Behind the latch button in a pool cleaner's lid we need a bracket that guides the button, backs its spring and carries its hook.

Datum: the button's stem axis, at the rear face of its plate at rest.
- Lid: two bosses facing down, 8.5 mm above the axis, 30 mm to each side, 1.5 mm behind; 2.3 mm pilot holes.
- Plate: 2.5 mm thick. Its lower edge rises from 11 mm below the axis at 7 mm out to 9 mm below at 23 mm out. The hook's leg hangs between.
- The button moves back 5 mm and must stop there.
- Stem: 4 mm, reaching 11.5 mm behind.
- Spring: 8 mm across, round the stem; rear seat 7 mm behind.
- A wall stands 12.9 mm behind, recessed to 19 mm within 21 mm of the middle.

Hung up full of water, the machine pulls the hook down with an estimated 112 N. 15,000 a year.

The hook's pull decides this bracket. The stem is too thin for it, so I support the button's plate directly: two rails reach forward under its lower edge, about 0.3 mm below it at rest, and the plate slides on them.

Each rail is 10 mm wide and 3 to 4.3 mm deep. With the full 112 N on both, each takes 56 N, at worst under the plate's front edge, 9.5 mm from the back plate: 530 N mm, about 24 MPa in ABS. The roots are rounded by 0.8 mm.

The back plate is 3 mm thick, with its front 7 mm behind the datum as the spring's seat, and stands nearly 3 mm clear of the wall. A 4.5 mm hole guides the stem. Two pads stand 2 mm forward and stop the button after 5 mm.

Ears 4 mm thick reach forward under the lid's bosses, so the screws hang nearly over the load. Where each meets the back plate it takes the same 530 N mm as its rail. Ears of 10.3 by 2.5 mm would be too weak: about 50 MPa at a sharp corner, where ABS yields at about 40. At 4 mm it is 19 MPa, and the corner beneath them is rounded by 0.8 mm; a 9.5 mm screw still reaches 5.5 mm into its boss. The piece is injection moulded; one slide from the front forms rails and hole.

The model, in build123d:

```python
"""Button holder. x across, y to the rear, z up; the brief's datum lies at (0, -161.5, 170)."""

from math import radians, sin, tan
from build123d import *

SMOOTH = "smooth"  # marks a point of an outline that a curve runs through
WALL = 3
DRAFT = tan(radians(0.6))
ROOT_R = 0.8
SMALL_CLEAR = 3.2
BUTTON_Z = 170
BUTTON_TRAVEL = 5
PLATE_Y = -164
HOLDER_Y = -154.5
HOLDER_Z = 176
HOLDER_SCREW = (30, -160)
EAR_T = 4  # the ears carry the hook's pull from the back plate to the lid's bosses
PLATE_EDGE = [(7, 159), (23, 161)]  # x, z: the lower edge of the button's plate, beside the hook's leg
RAIL_X, RAIL_Z, RAIL_GAP = (9, 19), 156, 0.2  # that edge rides on two rails of the holder, which carry the hook's pull
FACING = Plane.XZ  # sketch in x, z; grows along -y


def offset_points(points, grow):
    """The points of a closed outline, moved outward by grow."""
    flat = [Vector(*p[:2]) for p in points]
    way = 1 if sum(a.cross(b).Z for a, b in zip(flat, flat[1:] + flat[:1])) > 0 else -1
    moved = []
    for before, here, after in zip(flat[-1:] + flat, flat, flat[1:] + flat[:1]):
        a, b = ((q - p).normalized().cross(Vector(0, 0, way)) for p, q in ((before, here), (here, after)))
        moved.append(here + (a + b) * (grow / (1 + a.dot(b))))
    return moved, way


def outline(points, grow=0.0):
    """A closed wire: (u, v) is a corner, (u, v, r) a rounded corner, (u, v, SMOOTH) lies on a curve."""
    moved, way = offset_points(points, grow)
    if all(p[2:] == (SMOOTH,) for p in points):
        return Wire([Edge.make_spline(moved, periodic=True)])
    first = next(k for k, p in enumerate(points) if p[2:] != (SMOOTH,))
    points, moved = points[first:] + points[:first], moved[first:] + moved[:first]
    stations = []
    for p, before, here, after in zip(points, moved[-1:] + moved, moved, moved[1:] + moved[:1]):
        if p[2:] in ((), (SMOOTH,)):
            stations.append((here, None, here))
            continue
        a, b = (before - here).normalized(), (after - here).normalized()
        half = radians(a.get_angle(b)) / 2
        r = max(p[2] + grow * (1 if b.cross(a).Z * way > 0 else -1), 0.4)
        stations.append((here + a * (r / tan(half)), here + (a + b).normalized() * (r / sin(half) - r), here + b * (r / tan(half))))
    edges, run = [], [stations[0][2]]
    for k in (*range(1, len(points)), 0):
        start, middle, end = stations[k]
        run.append(start)
        if points[k][2:] == (SMOOTH,):
            continue
        edges.append(Edge.make_line(*run) if len(run) == 2 else Edge.make_spline(run))
        edges += [Edge.make_three_point_arc(start, middle, end)] if middle is not None else []
        run = [end]
    return Wire(edges)


def prism(points, *levels, plane=Plane.XY):
    """A solid through an outline at several levels, each a height or (height, grow)."""
    levels = [v if isinstance(v, tuple) else (v, 0) for v in levels]
    if len(levels) == 2 and levels[0][1] == levels[1][1]:
        return Solid.extrude(Face(plane.offset(levels[0][0]) * outline(points, levels[0][1])), plane.z_dir * (levels[1][0] - levels[0][0]))
    return Solid.make_loft([plane.offset(h) * outline(points, grow) for h, grow in levels], ruled=True)


def drafted(points, wide, narrow, plane=Plane.XY, grow=0.0, slope=DRAFT):
    """An outline at the level wide, drawn in by the draft toward the level narrow."""
    return prism(points, (wide, grow), (narrow, grow - slope * abs(narrow - wide)), plane=plane)


def rect(u0, u1, v0, v1, r=None):
    return [(u, v, r) if r else (u, v) for u, v in ((u0, v0), (u1, v0), (u1, v1), (u0, v1))]


def turned(profile, at=(0, 0), plane=Plane.XY):
    """A profile of (radius, height) turned about the plane's normal through at."""
    return plane * Pos(*at) * Solid.revolve(Face(Plane.XZ * outline(profile)), 360, Axis.Z)


def rod(d, start, end, at=(0, 0), plane=Plane.XY):
    return turned([(0, start), (d / 2, start), (d / 2, end), (0, end)], at, plane)


def both(shape, about=Plane.YZ):
    return [shape, shape.mirror(about)]


def sharp_edges(shape, way, where, facing):
    """Inside (-1) or outside (1) corners of over 35 degrees whose middle lies where it is asked for; facing: only those that look up (1) or down (-1)."""
    normals = {}
    for face in shape.faces():
        for edge in face.edges():
            normals.setdefault(edge, []).append(face.normal_at(edge @ 0.5))
    sharp = {edge: n for edge, n in normals.items() if len(n) == 2 and n[0].get_angle(n[1]) > 35 and (n[0] + n[1]).Z * facing >= 0}
    return [edge for edge, (a, b) in sharp.items() if a.cross(b).dot(edge % 0.5) * way > 0 and where(edge @ 0.5)]


def inside_corners(shape, where=lambda middle: True, facing=0):
    return sharp_edges(shape, -1, where, facing)


x, y = HOLDER_SCREW
(x0, z0), (x1, z1) = PLATE_EDGE
rail = [*((u, RAIL_Z) for u in RAIL_X), *((u, z0 + (z1 - z0) * (u - x0) / (x1 - x0) - RAIL_GAP) for u in RAIL_X[::-1])]
with BuildPart() as holder:
    add(drafted(rect(-x - 5, x + 5, HOLDER_Y, HOLDER_Y + WALL), HOLDER_Z + 2.5, BUTTON_Z - 7, grow=0.1))
    add(drafted(rect(-RAIL_X[1] - 1.5, RAIL_X[1] + 1.5, HOLDER_Y, HOLDER_Y + WALL), HOLDER_Z + 2.5, RAIL_Z - 1, grow=0.1))
    add(both(prism(rail, (-HOLDER_Y - 1, 0), (0.5 - PLATE_Y, -DRAFT * (HOLDER_Y - PLATE_Y + 1.5)), (1.5 - PLATE_Y, -0.7), plane=FACING)))
    fillet(inside_corners(holder.part, lambda p: p.Y < HOLDER_Y + 1 and z0 < p.Z < z1), ROOT_R)
    add(both(drafted(rect(19.6, 22.6, PLATE_Y + 2.5 + BUTTON_TRAVEL, HOLDER_Y + 1), HOLDER_Z + 2.5, BUTTON_Z - 7)))
    add(both(prism(rect(x - 5.5, x + 4.8, y - 5, HOLDER_Y + 1, 1), HOLDER_Z + 2.5 - EAR_T, HOLDER_Z + 2.5)))
    fillet(inside_corners(holder.part, lambda p: abs(p.X) > x - 5 and p.Z < HOLDER_Z), ROOT_R)  # beneath the ears, where the pull opens the corner
    add(both(rod(SMALL_CLEAR, HOLDER_Z + 1.5 - EAR_T, HOLDER_Z + 3, HOLDER_SCREW)), mode=Mode.SUBTRACT)
    add(rod(4.5, -HOLDER_Y - 4, -HOLDER_Y + 1, (0, BUTTON_Z), FACING), mode=Mode.SUBTRACT)

result = holder.part
```
